A mower's blade motor sits in a round aluminium cup, 71.9 mm across, that slides 36 mm up and down to set the cutting height; this piece guides the cup through the plastic floor and keeps water out. From the floor's underside, the floor is 3.5 mm thick with a 79.8 mm opening and a 10.4 mm wide slot reaching 42.1 mm from the centre, there are four M4 threads on a 106 mm circle, and an M4 screw must stand 47 mm up on the slot's side to run in a 4.2 mm groove of the cup, whose smooth side ends 38 mm up at the lowest cut. A slit clamp ring, 80 mm across, grips the cup at the chosen height; it lies against this piece's underside, and two of the four screws hold both. The moving unit weighs 2.3 kg and swings a 290 mm blade, wet grass is thrown at it from below, and 2,000 are needed a year.

Play in the guide shows at the blade. A bore of 72 mm gives 0.1 mm of play, and at the lowest cut, where about 39 mm of the cup are engaged, that tilts the blade's tip by less than 0.4 mm. Nylon would grow in wet grass and open the bore, so the material is glass-filled PBT. It is moulded with stock inside and then bored, since a drafted bore could not guide.

A 118 mm flange, 4 thick, bears on the floor from below, with a groove for an O-ring on its top face. A second O-ring lies in a 75.4 mm rebate round the cup, which is open below and is closed by the clamp ring. The gap there is 1.75 mm for a 2 mm cord, a light squeeze of 12% that seals and still lets the cup slide by hand.

The key, 9 mm wide at its top, fits the floor's slot and turns the guide to the right place. It also thickens the wall for the stop screw's insert.

The model, in build123d:

```python
"""Guide. The origin is on the ground, on the cup's axis; the floor's underside is at z = 77, and the key points to -y."""

import math
from build123d import *

DRAFT = 1
RIB_DRAFT = 0.6
FLOOR_Z = 77
GUIDE_BORE, GUIDE_D, GUIDE_TOP, GUIDE_FLANGE, GUIDE_PCD, GUIDE_KEY = 72, 78.4, 131, (118, 4), 106, (9, 41.3)
GUIDE_Z = FLOOR_Z - GUIDE_FLANGE[1]
GUIDE_SEAL, GUIDE_LEAD = (93, 97.4, 1.15), 1.5
GUIDE_REBATE = (75.4, 2.7)
STOP_Z = 124
STOP_INSERT = (5, 5)


def slope(height, angle=DRAFT):
    return abs(height) * math.tan(math.radians(angle))


def polar(r, angle):
    return Vector(r, 0).rotate(Axis.Z, angle)


def post(x, y, root, tip, d, draft=DRAFT):
    """A drafted boss that stands from the height root to the height tip, where it is d across."""
    return Solid.make_cone(d / 2 + slope(tip - root, draft), d / 2, abs(tip - root), Plane(origin=(x, y, root), z_dir=(0, 0, tip - root)))


def rod(x, y, z0, z1, d):
    return Solid.make_cylinder(d / 2, abs(z1 - z0), Plane(origin=(x, y, min(z0, z1))))


def rib(a, b, root, tip, t, draft=RIB_DRAFT):
    """A drafted rib from a to b in plan, t thick at its tip."""
    a, b, grow = Vector(a), Vector(b), 2 * slope(tip - root, draft)
    return Solid.make_loft([Wire.make_rect((b - a).length + g, t + g, Plane(origin=(a + b) / 2 + Vector(0, 0, z), x_dir=b - a, z_dir=(0, 0, 1))) for z, g in ((root, grow), (tip, 0))], True)


def turned(profile):
    """A solid of revolution about z from (diameter, z) corners."""
    with BuildPart() as p:
        with BuildSketch(Plane.XZ):
            Polygon(*[(d / 2, z) for d, z in profile], align=None)
        revolve(axis=Axis.Z)
    return p.part


def sleeve(bore, d, length, z=0):
    return turned([(bore, z), (d, z), (d, z + length), (bore, z + length)])


GUIDE_HOLES = [polar(GUIDE_PCD / 2, a) for a in (45, 135, 225, 315)]


def radial(z, angle, r):
    """A place at radius r whose z points outward."""
    return Plane(origin=polar(r, angle) + Vector(0, 0, z), x_dir=(0, 0, 1), z_dir=polar(1, angle)).location


def guide_blank(bore):
    """The guide with the given bore profile: flange, barrel, and a key that clocks it in the floor."""
    with BuildPart() as p:
        add(post(0, 0, GUIDE_Z, FLOOR_Z, GUIDE_FLANGE[0]))
        add(post(0, 0, FLOOR_Z, GUIDE_TOP, GUIDE_D, RIB_DRAFT))
        add(rib((0, -GUIDE_D / 2 + 2), (0, -GUIDE_KEY[1] + slope(GUIDE_TOP - STOP_Z, RIB_DRAFT)), FLOOR_Z, GUIDE_TOP, GUIDE_KEY[0]))
        add(turned([(0, GUIDE_Z), *bore, (GUIDE_BORE + GUIDE_LEAD, GUIDE_TOP), (0, GUIDE_TOP)]), mode=Mode.SUBTRACT)
        add(sleeve(GUIDE_SEAL[0], GUIDE_SEAL[1], GUIDE_SEAL[2], FLOOR_Z - GUIDE_SEAL[2]), mode=Mode.SUBTRACT)
        add([rod(h.X, h.Y, GUIDE_Z, FLOOR_Z, 4.4) for h in GUIDE_HOLES], mode=Mode.SUBTRACT)
    return p.part


GUIDE_INSIDE = [(GUIDE_REBATE[0], GUIDE_Z), (GUIDE_REBATE[0], GUIDE_Z + GUIDE_REBATE[1]), (GUIDE_BORE + 0.6, GUIDE_Z + GUIDE_REBATE[1]), (GUIDE_BORE, GUIDE_Z + GUIDE_REBATE[1] + 0.5), (GUIDE_BORE, GUIDE_TOP - GUIDE_LEAD)]

with BuildPart() as p:
    add(guide_blank(GUIDE_INSIDE))
    add(radial(STOP_Z, 270, 0) * rod(0, 0, 0, GUIDE_KEY[1] + 1, STOP_INSERT[0]), mode=Mode.SUBTRACT)

result = p.part
```
